An aluminium electronics case on a drone must keep out dust and water to IP67 where its flat lid meets it. The case has a groove 2.4 mm wide and 1.6 deep, whose centreline is a rectangle of 156.4 x 70.4 with corners of radius 8.7, and ten M3 screws outside the groove pull the lid down metal to metal. The joint warms and cools with each flight and may be opened for repair; 500 cases are built a year.

Repeated heating and reopening suit a loose silicone ring better than a liquid sealant, which must be scraped off each time. It is press moulded to the groove's own path, so it has no joint and lies in the corners without being stretched.

The section is 1.6 mm wide and 2 high. The lid closes it to 1.6, a squeeze of one fifth. Rubber keeps its volume, so it needs room to spread: 1.6 x 2 = 3.2 mm² in a groove of 2.4 x 1.6 = 3.84 mm² is 83% full, and the lid still reaches the metal.

The mould parts half way up the section, which puts the flash on the sides, away from the two faces that seal.

The part in FreeCAD (millimetres):

```python
"""Gasket. Drawn free; the lid squeezes it by a fifth."""

import FreeCAD as App
import Part
from FreeCAD import Vector

ROOM_L = 152
ROOM_W = 66
ROOM_R = 6.5
GROOVE_OUT = 2.2
GASKET_W = 1.6
GASKET_H = 2


def rounded_block(out):
    length = ROOM_L + 2 * out
    width = ROOM_W + 2 * out
    block = Part.makeBox(length, width, GASKET_H, Vector(-length / 2, -width / 2, 0))
    corners = [e for e in block.Edges if e.BoundBox.ZLength > GASKET_H / 2]
    return block.makeFillet(ROOM_R + out, corners)


def gasket_band(width):
    outer = rounded_block(GROOVE_OUT + width / 2)
    inner = rounded_block(GROOVE_OUT - width / 2)
    return outer.cut(inner)


gasket = gasket_band(GASKET_W)

result = gasket
Part.show(result)
```
